We need a wheel rim for a slow, heavy forge vehicle on solid tyres. Each rim takes two press-on tyres side by side. Their steel bands are 180 mm wide and made for a 16 inch seat, 406.4 mm in diameter. They are pressed on from either end.

Inside, the rim is joined for good to 20 mm steel discs, which will be cut to suit its bore. On two of the wheels the discs start 75 and 175 mm from the inboard edge. On the third a single disc sits in the middle. One rim design must serve all three.

The worst wheel load is 55 kN, shared by both tyres, at walking to running pace on a floor with scale on it. Our lathe stops at about 350 mm diameter. Quantity: 18 a year.

The seat is too large for the lathe, so the rim is rolled from 20 mm S355 plate, welded shut and ground. Grinding waits until the discs are welded in, because that heat would pull a finished seat out of round. The rolled ring has 0.8 mm extra on its diameter for this, which leaves a wall of 19.6 mm at 406.4 mm.

The width is 360 mm, exactly two bands. As a free ring, a 180 mm width under 27.5 kN sees a moment of 0.318 × 27,500 × 193 = 1.69 kN m. On a section modulus of 180 × 19.6² / 6 that is 147 MPa, and disc and tyre band relieve it. A 10 mm wall would come to more than the steel's yield in the same sum.

Each end has a cone 3 mm long at 30°, so that a band starts square from either side. The bore is plain, so the discs can sit wherever each wheel needs them.

The model, in CadQuery:

```python
"""Rim."""

from math import radians, tan
import cadquery as cq

LEAD_L, LEAD_ANGLE = 3, 30  # the cone at each end that leads a tyre's band on
LEAD_D = 2 * LEAD_L * tan(radians(LEAD_ANGLE))
TYRE_W = 180
RIM_D = 406.4
RIM_WALL = 20
RIM_STOCK = 0.8  # on the diameter of the rolled rim, which is too large for the lathe and is ground
RIM_BORE = RIM_D + RIM_STOCK - 2 * RIM_WALL

width = 2 * TYRE_W
rim = (
    cq.Workplane("XZ")
    .polyline([
        (RIM_BORE / 2, 0),
        ((RIM_D - LEAD_D) / 2, 0),
        (RIM_D / 2, LEAD_L),
        (RIM_D / 2, width - LEAD_L),
        ((RIM_D - LEAD_D) / 2, width),
        (RIM_BORE / 2, width),
    ])
    .close()
    .revolve(360, (0, 0, 0), (0, 1, 0))
)

result = rim
```
